This drum drives a crawler's rubber belt and turns on a fixed hollow spindle. Distances run outward from its seal's inboard face.

- Belt: half-round lugs, 5 mm radius, 4.5 high, 33 wide, centred at 35.5 mm. Pitch is 22.3 mm, measured 2.5 mm above the belt's inner face.
- Seal: 68 mm outside, 0 to 8 mm, with a 1 mm backing ring behind it.
- Bearings: 65 mm outside, at 13 to 20 and 47 to 54 mm.
- Spindle flange: 68 mm across, -12 to -2 mm, against a beam at -12.
- End cap: steps of 65.85 and 69.85 mm, meeting at 62 mm, flush at 71. Four radial M3 countersunk screws at 65.5 mm hold it; an O-ring seals its smaller step.
- A fixed scraper finger, 10 mm wide, reaches to 32.5 mm radius at 35.5 mm.
- 8 N m, and 1,030 N of water thrust on the cap.
- Silt, salt water, 30 m. 120 a year.

Twelve lugs at 22.3 mm need a pitch circle of 85 mm, so the rim is 80. Eleven would bring it to 73, and 5 mm deep pockets would then cut into the 65 mm bearings.

The drum is turned from a 6061-T6 slug and hard anodised against grit; the pockets are milled on an indexer. They are 35 mm long for the 33 mm lugs, so their ends guide the belt. A groove 13 mm wide runs through them all, 3.5 mm deeper, where the lugs push out silt and the finger clears it. It lies between the bearings, over a 58 mm bore, with 2.5 mm of wall left.

Inboard, a skirt of 69 mm bore covers the spindle's flange for 8 mm, a narrow path that can be packed with grease ahead of the seal. Outboard, the bore is 66 mm, which the bearing passes freely. It widens to 70 for the cap. That shoulder takes the thrust, and the screw holes break in outside the O-ring's bore.

The model, in CadQuery:

```python
"""Sprocket drum. z runs outward along its axis, and the seal's inboard face lies at z = 167."""

import cadquery as cq

CLEARANCE = {3: 3.4, 4: 4.5, 5: 5.5, 6: 6.6, 8: 9}
SINK = 2.24
EDGE = 0.5  # lead-in on shafts and bores
NIP = 0.02  # off the seats of turning outer rings (N7)


def stepped(z, *steps, edge=EDGE, bore=False):
    """Corners (diameter, z) of a row of steps (diameter, length) from z on, with every outer edge chamfered."""
    way, corners = -1 if bore else 1, []
    for k, (d, length) in enumerate(steps):
        drop = [way * (d - steps[j][0]) / 2 if 0 <= j < len(steps) else 2 * edge for j in (k - 1, k + 1)]
        first, last = [min(edge, round(0.5 * v, 2)) if v > 0 else 0 for v in drop]
        corners += [(d - 2 * way * first, z), (d, z + first)] if first else [(d, z)]
        z += length
        corners += [(d, z - last), (d - 2 * way * last, z)] if last else [(d, z)]
    return corners


SMALL_D = 80
PLATE, BEAM = 6, 12
INNER_X = 137
BEAM_X = INNER_X + PLATE
BEAM_OUT = BEAM_X + BEAM
WHEEL_IN, WHEEL_OUT, DISC = 167, 238, 18
WHEEL_WIDE, WHEEL_MID = WHEEL_OUT - WHEEL_IN, (WHEEL_IN + WHEEL_OUT) / 2
HUB_D = 68
DRUM_BEARING = (50, 65, 7)
DRUM_SEAL = (55, 68, 8)
BACKING = (57, DRUM_SEAL[1] - 0.3, 1)  # passes the water's thrust on the seal to a shoulder in the drum
DRUM_BEARINGS = [180, 214]
POCKETS, LUG_POCKET, POCKET_CORNER, POCKET_FLOOR = 12, (WHEEL_WIDE - 2 * DISC, 12.5), 3, 35  # their outer ends guide the belt
SILT_WIDE, SILT_ROOT = 13, 63  # a groove through the middle of all pockets takes the silt that the lugs press out of them
DRUM_X, DRUM_SKIRT = BEAM_OUT + 2, HUB_D + 1  # the skirt runs over the spindle's flange: a labyrinth, packed with grease, that keeps grit from the seal
DRUM_SHOULDER, DRUM_WAIST, SEAL_SHOULDER = DRUM_BEARINGS[0] + DRUM_BEARING[2], 58, WHEEL_IN + DRUM_SEAL[2] + BACKING[2]
CAP_BORE, CAP_BORE_X = 66, DRUM_BEARINGS[1] + DRUM_BEARING[2]  # wider than the bearing, which passes without scoring it
MOUTH, MOUTH_X = 70, 229  # wider where the screw holes break in, so that they do not cut the O-ring; the cap sits on its floor, which takes the water's thrust
DRUM_OUTSIDE = stepped(DRUM_X, (SMALL_D, WHEEL_OUT - DRUM_X))
DRUM_SEAT = DRUM_BEARING[1] - NIP
DRUM_INSIDE = [*stepped(DRUM_X, (DRUM_SKIRT, WHEEL_IN - DRUM_X), bore=True)[:2], (DRUM_SKIRT, WHEEL_IN - 1.5), (DRUM_SEAL[1], WHEEL_IN),
               *stepped(WHEEL_IN, (DRUM_SEAL[1], SEAL_SHOULDER - WHEEL_IN), (DRUM_SEAT, DRUM_SHOULDER - SEAL_SHOULDER), (DRUM_WAIST, DRUM_BEARINGS[1] - DRUM_SHOULDER), (DRUM_SEAT, 1), bore=True)[2:-2],
               (DRUM_SEAT, CAP_BORE_X - 1), (CAP_BORE, CAP_BORE_X), *stepped(CAP_BORE_X, (CAP_BORE, MOUTH_X - CAP_BORE_X), (MOUTH, WHEEL_OUT - MOUTH_X), bore=True)[2:]]
CAP_SCREW_X, CAP_SCREWS, CAP_SUNK = 232.5, (45, 135, 225, 315), 0.4  # the heads lie so far under the belt
SCREW_D, SCREW_SINK, SCREW_DEPTH = CLEARANCE[3], 3 * SINK + 2 * CAP_SUNK, 8

drum = (
    cq.Workplane("XZ")
    .polyline([(d / 2, z) for d, z in DRUM_OUTSIDE + DRUM_INSIDE[::-1]])
    .close()
    .revolve(360, (0, 0, 0), (0, 1, 0))
)

# The pocket that faces along x
pocket = (
    cq.Workplane("XY")
    .box(SMALL_D / 2, LUG_POCKET[1], LUG_POCKET[0], centered=(False, True, True))
    .edges("|X")
    .fillet(POCKET_CORNER)
    .translate((POCKET_FLOOR, 0, WHEEL_MID))
)
for k in range(POCKETS):
    drum = drum.cut(pocket.rotate((0, 0, 0), (0, 0, 1), k * 360 / POCKETS))

silt_groove = (
    cq.Workplane("XY", origin=(0, 0, WHEEL_MID - SILT_WIDE / 2))
    .circle(SMALL_D / 2 + 5)
    .circle(SILT_ROOT / 2)
    .extrude(SILT_WIDE)
)
drum = drum.cut(silt_groove)

# Countersunk holes for the cap's screws
screw_hole = (
    cq.Workplane("XZ", origin=(SMALL_D / 2, 0, CAP_SCREW_X))
    .polyline([
        (0.5, 0),
        (0.5, SCREW_SINK / 2 + 0.5),
        (-(SCREW_SINK - SCREW_D) / 2, SCREW_D / 2),
        (-SCREW_DEPTH, SCREW_D / 2),
        (-SCREW_DEPTH, 0),
    ])
    .close()
    .revolve(360, (0, 0, 0), (1, 0, 0))
)
for a in CAP_SCREWS:
    drum = drum.cut(screw_hole.rotate((0, 0, 0), (0, 0, 1), a))

result = drum
```
